- Job: the working face of a welding table. Stops and clamps are pinned into it, and the welder lays frames out square on it.
- Datum: centre of the working face, x along the table.
- Work: frames from 300 mm up to 1800 x 900 mm.
- Tools: system 16, needing 16 H7 bores through 12 mm, on a 50 mm grid or a multiple. They grip under the plate.
- Welded below: strips 6 mm thick centred at x = ±200 and ±600 and at y = ±200; edge strips with inner faces at x = ±975 and y = ±475.
- Four legs of 60 mm square tube, open at the top, bear on the underside at (±945, ±445). Under each corner bore they leave a pin room 20 mm wide and 67 mm deep.
- Load: 9.81 kN spread evenly. Flat within 0.5 mm when new.
- Up to 400 A returns through it; spatter and fluid fall on it.
- 300 a year, over one busy portal mill.

The tools fix the thickness at 12 mm and the bores at 16 mm. The free choice is the pitch. At 100 mm there are 20 x 10 = 200 bores to ream; at 50 mm there would be 800, too many for one mill, and frames over 300 mm don't need them.

The outer bores lie 50 mm from the edges, which puts every inner strip midway between two rows, clear of the clamps. Both ends of each bore have a 1 mm chamfer: the upper one guides the pin in, and the lower one seats the clamp.

S355 plate is laser-cut at 15 mm and welded to its strips. After stress relief it is milled to 2000 x 1000 x 12 mm, since welding would pull a finished face out of flat. V-shaped lines, 1 mm wide and 0.5 mm deep, run midway between the bores for laying out. The steel is blackened and oiled, because paint would block the current.

CAD program (CadQuery, mm):

```python
"""Top plate. The working face lies at z = 0."""

import cadquery as cq

TOP_L, TOP_W, TOP_T = 2000, 1000, 12  # the face is milled after welding, flat within 0.3
PITCH, BORE = 100, 16
COLUMNS, ROWS = TOP_L // PITCH, TOP_W // PITCH
CHAMFER = 1  # on all edges and on both ends of each bore
LINE_W, LINE_DEPTH = 1, 0.5  # engraved layout lines, midway between the bores
LINES_X = [PITCH * i - TOP_L / 2 for i in range(1, COLUMNS)]
LINES_Y = [PITCH * i - TOP_W / 2 for i in range(1, ROWS)]

r = BORE / 2
bore = (
    cq.Workplane("XZ")
    .polyline([(0, 0), (0, -TOP_T), (r + CHAMFER, -TOP_T), (r, CHAMFER - TOP_T), (r, -CHAMFER), (r + CHAMFER, 0)])
    .close()
    .revolve(360, (0, 0, 0), (0, 1, 0))
)

outline = cq.Workplane("XY").rect(TOP_L, TOP_W).extrude(-TOP_T).edges("|Z").chamfer(CHAMFER)
top = (
    cq.Workplane("XY")
    .rect(TOP_L, TOP_W)
    .extrude(-TOP_T)
    .edges("#Z")
    .chamfer(CHAMFER)
    .intersect(outline)
)

for plane, places, length in (("XZ", LINES_X, TOP_W), ("YZ", LINES_Y, TOP_L)):
    lines = cq.Workplane(plane).workplane(offset=-length / 2)
    for u in places:
        lines = lines.moveTo(u - LINE_W / 2, 0).lineTo(u, -LINE_DEPTH).lineTo(u + LINE_W / 2, 0).close()
    top = top.cut(lines.extrude(length))

bores = (
    cq.Workplane("XY")
    .rarray(PITCH, PITCH, COLUMNS, ROWS)
    .eachpoint(lambda loc: bore.val().moved(loc))
)
top = top.cut(bores)

result = top
```
